- Lines the V-shaped notch in a gripper finger and widens it, so that a held bar cannot twist out.
- Finger: 12 mm thick. Its notch has two flanks 37.5 mm long that meet at 130°, with a 3 mm radius in the corner.
- One M3 thread in the middle of the finger's thickness on each flank, 17 mm from the flank's outer end.
- Two rubber pads, 34 × 40 × 3 mm, are glued on, one per flank, with the 40 mm across the finger. They cover the screws.
- Grip: 230 N at the notch, sometimes all of it near one edge of the pads.
- Wet and dirty; replaced when bent.
- 80 a year.

The pads stand out 14 mm on each side of the finger and need a stiff back. A strip of 3 mm 5052, 40 mm wide and bent once to the notch's 130°, does that for very little, and is cheap to replace.

Each flank takes 230 / 2 / cos 25° = 127 N. If that lands on the pad's edge, the strip bends at about 127 × 14 / (37.5 × 3² / 6) = 32 MPa, so it springs back.

The inside bend radius is 3 mm. That makes the outside 6 mm, which clears the notch's 3 mm corner, so the jaw seats on its flanks and not on the bend. The straight part inside is still 34.7 mm long, just enough for the pad. One countersunk M3 hole per flank keeps the screw head flush under the rubber.

The part in build123d (millimetres):

```python
"""Jaw, drawn in its place on the finger: the origin is the finger's pivot, in the middle of its thickness.

Y runs toward the finger's tip, with the notch's corner at 104, X away from the other finger, and Z across the finger.
"""

from math import atan2, cos, degrees, radians, sin, tan
from build123d import *

FINGER_PIVOT = (30, 354)
FINGER_PAD, JAW_T, NOTCH_AT, NOTCH_HALF, NOTCH_ANGLE = (34, 40, 3), 3, 104, 34, 25
CLEAR = {2: 2.4, 2.5: 2.9, 3: 3.4, 4: 4.5, 5: 5.5, 6: 6.6, 8: 9}
SUNK_HEAD = 2.24  # ISO 10642: head over thread
PZ = (0, 0, 1)
CUT = Mode.SUBTRACT


def polar(r, angle, about=(0, 0)):
    return about[0] + r * cos(radians(angle)), about[1] + r * sin(radians(angle))


def heading(a, b):
    return degrees(atan2(b[1] - a[1], b[0] - a[0]))


def facing(point, out):
    return Plane(origin=point, z_dir=out).location


def point(frame, x=0, y=0, z=0):
    return [round(v, 4) for v in (frame * Pos(x, y, z)).position]


def way(frame, along=PZ):
    return [round(v, 6) for v in (frame * Pos(*along)).position - frame.position]


def outline(corners):
    """A polygon through (x, y) or (x, y, corner radius)."""
    spots, stops = [Vector(c[0], c[1]) for c in corners], []
    for k, corner in enumerate(corners):
        here, r = spots[k], corner[2] if len(corner) > 2 else 0
        back, on = (spots[k - 1] - here).normalized(), (spots[(k + 1) % len(spots)] - here).normalized()
        half = radians(back.get_angle(on)) / 2
        stops.append([here + back * r / tan(half), here + (back + on).normalized() * (r / sin(half) - r), here + on * r / tan(half)] if r else [here])
    return closed(stops)


def closed(stops):
    with BuildSketch() as sketch:
        with BuildLine():
            for here, following in zip(stops, stops[1:] + stops[:1]):
                if len(here) == 3:
                    ThreePointArc(*here)
                if (Vector(here[-1]) - Vector(following[0])).length > 1e-5:
                    Line(here[-1], following[0])
        make_face()
    return sketch.sketch


def folded(path, t, r):
    """The section of a sheet of thickness t that lies left of the path and is bent to the inside radius r."""
    one, other = [], []
    for k, here in enumerate(path):
        before = heading(path[k - 1], here) if k else heading(here, path[1])
        turn = (heading(here, path[k + 1]) - before + 180) % 360 - 180 if k < len(path) - 1 else 0
        one.append((*here, (r + t if turn > 0 else r) * (abs(turn) > 1)))
        other.append((*polar(t / cos(radians(turn / 2)), before + turn / 2 + 90, here), (r if turn > 0 else r + t) * (abs(turn) > 1)))
    return outline(one + other[::-1])


def slab(sketches, z0, z1, mode=Mode.ADD, on=Location()):
    on = on.location if isinstance(on, Plane) else on
    faces = [f for s in (sketches if isinstance(sketches, list) else [sketches]) for f in (on * Pos(0, 0, z0) * s).faces()]
    extrude(faces, amount=z1 - z0, dir=Plane(on).z_dir, mode=mode)


def turned(profile, mode=Mode.ADD, on=Location()):
    """A revolve of (radius, z) about Z of one frame or of several."""
    with BuildPart(mode=Mode.PRIVATE) as round_body:
        revolve((Plane.XZ * outline(profile)).faces(), Axis.Z)
    add([frame * round_body.part for frame in (on if isinstance(on, list) else [on])], mode=mode)


def countersink(points, out, d, depth):
    head, hole = SUNK_HEAD * d / 2, CLEAR[d] / 2
    turned([(0, 0), (head, 0), (hole, hole - head), (hole, -depth), (0, -depth)], CUT, [facing(p, out) for p in points])


JAW = FINGER_PAD[2] - FINGER_PIVOT[0]
NOTCH = [(JAW + 3.5, NOTCH_AT - NOTCH_HALF), (JAW + 3.5 + NOTCH_HALF * tan(radians(NOTCH_ANGLE)), NOTCH_AT), (JAW + 3.5, NOTCH_AT + NOTCH_HALF)]
FLANKS = [Plane(origin=(*polar(FINGER_PAD[0] / 2, heading(end, NOTCH[1]), end), 0), x_dir=(*polar(1, 90 + k * NOTCH_ANGLE), 0), z_dir=(*polar(1, 180 + k * NOTCH_ANGLE), 0)).location
          for k, end in ((-1, NOTCH[0]), (1, NOTCH[2]))]

with BuildPart() as jaw:
    slab(folded(NOTCH, JAW_T, JAW_T), -FINGER_PAD[1] / 2, FINGER_PAD[1] / 2)
    for flank in FLANKS:
        countersink([point(flank, z=JAW_T)], way(flank), 3, JAW_T)

result = jaw.part
```
